- Holds a lamp under the deck of a light hood, from the side wall above the deck. One on each side.
- x from the hood's middle, y from the lamp's middle, z from the bench.
- Side wall: inner face at x 323. M3 screws from outside, on the left at y −108, z 399; y −51, z 367; y 106, z 367. The right wall has the same pattern turned half round.
- Deck: top at z 331, open inside x ±280. Near the wall, screw ends stand up to z 339.
- Lamp: 80 × 236, under 0.5 kg. The middle of its back is at x 298, z 278, and it faces inward, 60° from straight down. Six M3 screws at y −100, 0, 100, 21 either side of its centre line.
- The lamp goes in and out through the bay below, by hand.
- It should reflect little light. 24 a year.

The lamp sits further out than the edge of the deck's opening, so a straight bracket can't reach it. The sheet has to go round the rim: flat on the wall, inward over the deck, then down and back out through the opening to the sloping seat. That is a Z with two bends in 2 mm 5052, stiff enough for a lamp of a few newtons.

The middle leaf runs with its underside at z 346, which clears the screw ends by 7 mm. The lower leaf lies on the lamp's own slope, so the lamp screws flat to it with no wedge. All leaves are 236 mm long, as long as the lamp, and also shade the gap behind it.

Nine M3 clinch nuts are pressed in, three for the wall and six for the lamp, so every screw goes in from one side. Turned half round, the same part fits the right wall. It is powder coated matt black.

The part in CadQuery (millimetres):

```python
"""Lamp carrier. From the side wall it reaches round the deck's rim, down to the lamp's sloping seat."""

import math
import cadquery as cq

WIDTH = 650
SHEET, RADIUS = 2, 2  # wall and inside bend radius
BEND = SHEET + RADIUS
SIDE_X = WIDTH / 2
CLINCH = {3: (4.2, 6.3, 1.5), 4: (5.4, 7.9, 2), 5: (6.4, 8.7, 2)}  # shank, body, height
LAMP_Y, LAMP_LONG, LAMP_X, LAMP_Z = 265, 236, 298, 278
LAMP_TILT = 60  # from straight down: each lamp aims at the far side of the field, which evens the light
SINK = (80, 20, 2)  # stock channel
LAMP_SCREW_XS = (-100, 0, 100)
LAMP_ROW = 21
CARRIER_ZS = (350, 410)
CARRIER_SCREWS = [(157, 399), (214, 367), (371, 367)]  # y, z on the left wall; y here and in LAMP_Y is from the hood's front, in the finished part from the lamp's middle


def polar(r, degrees):
    return r * math.cos(math.radians(degrees)), r * math.sin(math.radians(degrees))


SINK_BOARD_SCREWS = [(x, row) for row in (-LAMP_ROW, LAMP_ROW) for x in LAMP_SCREW_XS]

down, inward = polar(1, LAMP_TILT)


def shift(start, along, out):
    """A profile point moved up along the lamp's seat and out from it."""
    return start[0] + along * down + out * inward, start[1] + along * inward - out * down


x, (z0, z1) = SHEET + BEND - SIDE_X, CARRIER_ZS
hem = shift((-LAMP_X, LAMP_Z), -SINK[0] / 2, -BEND)
knee = shift(hem, (z0 - BEND - RADIUS - hem[1]) / inward, 0)

piece = (
    cq.Workplane("XZ")
    .moveTo(x - BEND, z1)
    .lineTo(x - BEND, z0)
    .tangentArcPoint((x, z0 - BEND), relative=False)
    .lineTo(knee[0], z0 - BEND)
    .tangentArcPoint(shift(knee, 0, RADIUS), relative=False)
    .lineTo(*shift(hem, 0, RADIUS))
    .lineTo(*shift(hem, 0, BEND))
    .lineTo(*shift(knee, 0, BEND))
    .tangentArcPoint((knee[0], knee[1] + BEND), relative=False)
    .lineTo(x, z0 - RADIUS)
    .tangentArcPoint((x - RADIUS, z0), relative=False)
    .lineTo(x - RADIUS, z1)
    .close()
    .extrude(LAMP_LONG / 2, both=True)
)

# The back of the lamp's channel, which lies along Y.
seat = cq.Plane(origin=(-LAMP_X, 0, LAMP_Z), xDir=(0, 1, 0), normal=(inward, 0, -down))
lamp_holes = (
    cq.Workplane(seat)
    .pushPoints(SINK_BOARD_SCREWS)
    .circle(CLINCH[3][0] / 2)
    .extrude(-(SHEET + 0.5))
)
carrier_holes = (
    cq.Workplane("YZ", origin=(SHEET - SIDE_X, 0, 0))
    .pushPoints([(y - LAMP_Y, z) for y, z in CARRIER_SCREWS])
    .circle(CLINCH[3][0] / 2)
    .extrude(SHEET + 0.5)
)

result = piece.cut(lamp_holes).cut(carrier_holes)
```
